The plate carrier of a laboratory dispenser is driven by an endless toothed belt, 6 mm wide and 1.4 mm thick over its teeth, and 1,000 clamps a year are needed to fix one run of it to the carrier's saddle. The saddle offers an upright face 16 mm wide and 13 mm high; measured down from its top edge, two M3 threads lie at 3.7 mm, 4 mm either side of the middle, and the belt lies with its smooth back on the face from 6.5 to 12.5 mm. The motor can pull the belt with 41 N, the belt's other run passes 12.2 mm in front of the face, and at the end of travel the pulley's flanges come within 9.5 mm of the face's middle, measured along the belt.

An endless belt has no ends to anchor, so the clamp must grip it from the side. I mill a small L-section from 6061 aluminium and anodise it.

The upper part bears on the saddle. The lower part has a recess 1.12 mm deep, which squeezes the 1.4 mm belt by 0.28 mm when the clamp is tight. The recess is plain, so friction does the holding: at 0.3 on both sides, 41 N needs 41 / (2 x 0.3) = 68 N of pressure. The screws sit 3.7 mm from the top edge and the belt's middle 9.5 mm, so both screws together must pull at least 68 x 9.5 / 3.7 = 175 N, little for two M3. The grip is still to be tested.

The recess's upper edge lies 0.2 mm above the belt and keeps it level. The clamp is 16 mm long, as the face is, and ends 1.5 mm short of the pulley's flanges. At 3.5 mm thick, with 3 mm screw heads, it stays well clear of the other run.

The part in build123d (millimetres):

```python
"""Belt clamp. x = 0 is the saddle's face and y = 0 its middle; z points up, from 9 mm below the face's top edge."""

from build123d import *

FLOOR = 5
SHEET = 1.5
NEST_AT = (67, -86, 85.5)
CARRIER_T = 6
BED_POST, BED_T = 45, 6
BED_Z = FLOOR + SHEET + BED_POST + BED_T
RAIL_H = 13
CAR_Z = BED_Z + RAIL_H
BELT_Z = 70
BELT_T = 1.4
X = Vector(1, 0, 0)
BASE = (Align.CENTER, Align.CENTER, Align.MIN)
CUT = Mode.SUBTRACT


def facing(at, way, x=None):
    """A place at a point, with its z along way."""
    return Plane(origin=at, x_dir=x, z_dir=way).location


def block(xs, ys, zs, mode=Mode.ADD):
    with Locations((min(xs), min(ys), min(zs))):
        Box(*(abs(b - a) for a, b in (xs, ys, zs)), align=Align.MIN, mode=mode)


def bore(mouths, way, d, depth, mode=CUT):
    with Locations(*[facing(p, way) for p in mouths]):
        Cylinder(d / 2, depth, align=BASE, mode=mode)


SADDLE_H, CLAMP_SCREWS = NEST_AT[2] - CARRIER_T - CAR_Z, [(-4, 5.3), (4, 5.3)]

with BuildPart() as clamp:
    block((0, 3.5), (-8, 8), (-4, SADDLE_H))
    block((0, 0.8 * BELT_T), (-8, 8), (-4, BELT_Z + 3.2 - CAR_Z), CUT)
    bore([(0, y, z) for y, z in CLAMP_SCREWS], X, 3.2, 4)

result = clamp.part
```
